Design the floor of a combat robot, one a year. It carries the battery and electronics, about 0.5 kg in all, and stops the frame from skewing.

The frame's underside is 8 mm above the arena floor and 230 mm wide. Origin at its centre, x to the right, y to the rear. Tyres begin at x ±118.

Frame threads, M3: (±112.25, ±39), (±56.5, ±80.5), (±23, ±14.5).

Units above, all M3 from below:
- battery box (-94.5, -78.5), (-67.5, -78.5), (-81.5, 27.5), (-54.5, 27.5)
- main switch (-94.5, 43), (-94.5, 61)
- power board (-58, 34), (-58, 69)
- weapon controller (96, 45), (96, 71)
- drive controller (46, -2), (46, 24)

Screw heads are 1.65 mm high and must stay 4 mm off the floor. The floor should come out with everything wired to it. It must not short a chafed lead.

An insulating sheet is wanted that takes knocks, so I use polycarbonate. Aluminium would be stiffer, but a chafed lead could short on it.

Thickness is limited from below. With 1.5 mm of sheet and 1.65 mm heads, 4.85 mm remains to the arena floor.

The pan is a plain rectangle, 232 by 174 mm. It overlaps the frame by 1 mm a side, 2 mm short of the tyres. In length it ends 6.5 mm beyond the last frame screws and leaves the rest of the underside open, which saves mass.

Twelve screws tie it to the frame, along both sides, near the ends and in the middle. Spread like this, they let a thin sheet resist skewing as a shear panel. Twelve more holes hold the units, so all of them come out with the pan. All 24 holes are 3.4 mm, and the blank is cut flat with 3 mm corners.

CAD program (CadQuery, mm):

```python
"""Floor pan. z = 0 is its own underside; its top, z = 1.5, lies on the frame's underside."""

import cadquery as cq

SIDES = (1, -1)
CLEAR = {3: 3.4, 4: 4.5, 5: 5.5, 6: 6.6}
HALF_WIDTH = 115
HALF_LENGTH = 130  # to the end rails' inner faces
SIDE_WEB = 5.5
SIDE_PAN_Y = 39
SADDLE_X = 56.5
SADDLE_PAN_X = 49.5
SWITCH_Y = 52
BLOCK_PAN_X = 23
BLOCK_PAN_Y = 14.5
COVER_LIP = 1
PAN_T = 1.5
PAN_L = 174
BATTERY, BATTERY_AT = (47, 96, 25), (-74.5, -25.5)  # the standard short hard case of model racing
BOX_SCREWS = [(s * x, -s * (BATTERY[1] / 2 + 5)) for s in SIDES for x in (-20, 7)]
WEAPON_ESC_AT = (96, 58)
DRIVE_ESC_AT = (46, 11)
ESC_SCREWS = [(0, s * 13) for s in SIDES]
BOARD_AT = (BATTERY_AT[0], SWITCH_Y)
BOARD_HOLES = [(16.5, 17), (16.5, -18)]
SWITCH_X = -20
TERMINALS = [(0, s * 9) for s in SIDES]
BLOCK_PAN_TAPS = [((a * BLOCK_PAN_X, b * BLOCK_PAN_Y, 0), (0, 0, 1)) for a in SIDES for b in SIDES]


def moved(points, by):
    return [(x + by[0], y + by[1]) for x, y in points]


SWITCH_AT = (BOARD_AT[0] + SWITCH_X, SWITCH_Y)
STANDOFFS = moved(BOARD_HOLES, BOARD_AT)
UNIT_SCREWS = moved(BOX_SCREWS, BATTERY_AT) + moved(TERMINALS, SWITCH_AT) + moved(ESC_SCREWS, WEAPON_ESC_AT) + moved(ESC_SCREWS, DRIVE_ESC_AT)
PAN_SCREWS = ([(a * (HALF_WIDTH - SIDE_WEB / 2), b * SIDE_PAN_Y) for a in SIDES for b in SIDES]
              + [(a * SADDLE_X, b * (HALF_LENGTH - SADDLE_PAN_X)) for a in SIDES for b in SIDES] + [mouth[:2] for mouth, _ in BLOCK_PAN_TAPS])

pan = (
    cq.Workplane("XY")
    .rect(2 * (HALF_WIDTH + COVER_LIP), PAN_L)
    .extrude(PAN_T)
    .edges("|Z")
    .fillet(3)
    .faces(">Z")
    .workplane(origin=(0, 0, 0))
    .pushPoints(PAN_SCREWS + STANDOFFS + UNIT_SCREWS)
    .hole(CLEAR[3])
)

result = pan
```
